- Joins a fixed leg of a display figure to its fork. Nothing moves here.
- Datum: the fork's level axis, midway between its cheeks.
- The two steel cheeks are 6 mm thick, with 34.6 mm between them. Each has a 12 mm hole on the axis and a 4 mm hole 17 mm straight above it.
- The leg's steel bar, 21.6 mm thick, leaves square to the axis, midway between the cheeks.
- The bar must rise 18.5 degrees above level on one pair of legs and 16 degrees on the other. One piece should serve both pairs, left and right.
- Load: 108 N m at the axis from a visitor's hand and the leg's weight. Joints are permanent.
- Room: a rubber boot of 33.7 mm inner radius round the datum.
- 200 a year, indoors.

Everything this piece joins is steel and stays joined, so it is S355, turned from bar and welded in.

The body is 44 mm across and fills the 34.6 mm between the cheeks. Its corners lie 28 mm from the datum, inside the boot. A spigot of 11.95 mm at each end, 6 mm long, sits in the cheek's hole and ends flush, so the fork lines up before it is welded.

A round seat of 21.7 mm, 6 mm deep, takes the leg's bar and holds it square for its weld.

The rise is set by a dowel through a cheek's 4 mm hole. Each shoulder has one 4 mm hole on a 17 mm radius, 10 mm deep. On one it lies 71.5 degrees from the bar, for a rise of 18.5; on the other 74 degrees, for 16. The fitter picks the shoulder, so one piece serves all four legs. The dowel only places the leg; the welds carry the 108 N m.

The model, in CadQuery:

```python
"""Hip boss. The origin is the datum; the fork's level axis runs along z here, and the leg's bar leaves along +x."""

import math
import cadquery as cq

SIDES = (1, -1)  # the shoulders toward +z and -z
EDGE = 0.5  # lead-in chamfer on turned ends and bores
THICK_PLATE = 6
HIPS = [((76, -250), -62, 15, -4), ((98, -178), -25, 17.5, 2), ((102, -102), 15.5, 18.5, 0), ((80, -29), 46.5, 16, 5)]
FORK_GAP = 34.6
HUB_D = 44
HUB_PILOT = 6
DOWEL, DOWEL_R, DOWEL_DEPTH = (4, 14), 17, 8  # sets the rise of a fixed leg
PIN_D = 12
PIN_PLAY = 0.05
STUB_PLAY = 0.4
CORE_D = 25
CORE_WALL = 1.5


def polar(radius, angle):
    return radius * math.cos(math.radians(angle)), radius * math.sin(math.radians(angle))


STUB_D = CORE_D - 2 * CORE_WALL - STUB_PLAY
FORK_SIDE = FORK_GAP / 2 + THICK_PLATE
PILOT_FLOOR = HUB_D / 2 - HUB_PILOT
BOSS_DOWELS = [(s, polar(DOWEL_R, 90 - rise)) for s, (_, _, rise, _) in zip(SIDES, HIPS[2:])]  # the shoulder toward +z is drilled for a rise of 18.5 degrees, the other for 16

boss = (
    cq.Workplane("XY")
    .circle((PIN_D - PIN_PLAY) / 2)
    .extrude(FORK_SIDE, both=True)
    .union(cq.Workplane("XY").circle(HUB_D / 2).extrude(FORK_GAP / 2, both=True))
    .faces("<Z or >Z")
    .edges()
    .chamfer(EDGE)
)

seat = cq.Workplane("YZ", origin=(PILOT_FLOOR, 0, 0)).circle((STUB_D + 0.1) / 2).extrude(HUB_D)
boss = boss.cut(seat)

for s, (x, y) in BOSS_DOWELS:
    dowel = (
        cq.Workplane("XY", origin=(x, y, s * FORK_GAP / 2))
        .circle(DOWEL[0] / 2)
        .extrude(-s * (DOWEL_DEPTH + DOWEL[0] / 2))
    )
    boss = boss.cut(dowel)

result = boss
```
